- Visible wall cover of a swing-arm lamp. It hides the fixing and wiring over an outlet box.
- Datum: centre of the cover on the wall plane, z into the room.
- A 100 mm steel disc, 3 mm thick, lies behind the front wall, with its front face at z = 23. It carries the lamp's loads.
- Two M10 threaded tails pass through at y = ±19; their 15 mm flanges clamp the front wall on the disc.
- Two M4 studs pass through at x = ±40, each with a visible nut on a 7 mm foot.
- Everything behind fits in a 106 mm circle. The cover may be up to 125 mm across.
- The plaster may be uneven, and must not take the clamping force.
- The disc is earthed, and the cover must be earthed through it.
- Indoor, black, 20,000 a year.

Since the disc behind takes the loads, this is only a cover, and 1 mm drawing steel (DC01) is enough. It is a shallow pan, 110 mm across, blanked, drawn, trimmed and pierced. The 108 mm inside clears the 106 mm circle.

The front stands at z = 24, one sheet thickness over the disc. The rim stops 0.5 mm short of the wall, so the nuts pull against the disc and not the plaster. The outer corner has a 3 mm radius, three thicknesses, which suits the draw.

The holes are pierced after drawing, so that it can't pull them out of place: 10.5 mm for the tails and 4.5 mm for the studs. The flanges and nut feet cover them. The outside is painted black, but the inside stays bare where the disc is clamped on, which earths the cover.

The model, in CadQuery:

```python
"""Backplate."""

import cadquery as cq

BARREL_PITCH = 19
PLATE_D, PLATE_CORNER = 110, 3
PLATE_T, RIM_GAP = 1, 0.5  # the rim stays clear of the wall
STUD_X = 40
STUD_HOLE = 4.5
TAIL_HOLE = 10.5
BRACKET_T = 2
SPACER_L = 18
STIFFENER_T = 3
REST_H = BRACKET_T + SPACER_L
PLATE_H = REST_H + STIFFENER_T + PLATE_T


result = (
    cq.Workplane("XY", origin=(0, 0, RIM_GAP))
    .circle(PLATE_D / 2)
    .extrude(PLATE_H - RIM_GAP)
    .faces(">Z")
    .edges()
    .fillet(PLATE_CORNER)
    .faces("<Z")
    .shell(-PLATE_T)
    .faces(">Z")
    .workplane(origin=(0, 0, PLATE_H))
    .pushPoints([(0, -BARREL_PITCH), (0, BARREL_PITCH)])  # for the threaded tails
    .hole(TAIL_HOLE)
    .faces(">Z")
    .workplane(origin=(0, 0, PLATE_H))
    .pushPoints([(-STUD_X, 0), (STUD_X, 0)])
    .hole(STUD_HOLE)
)
```
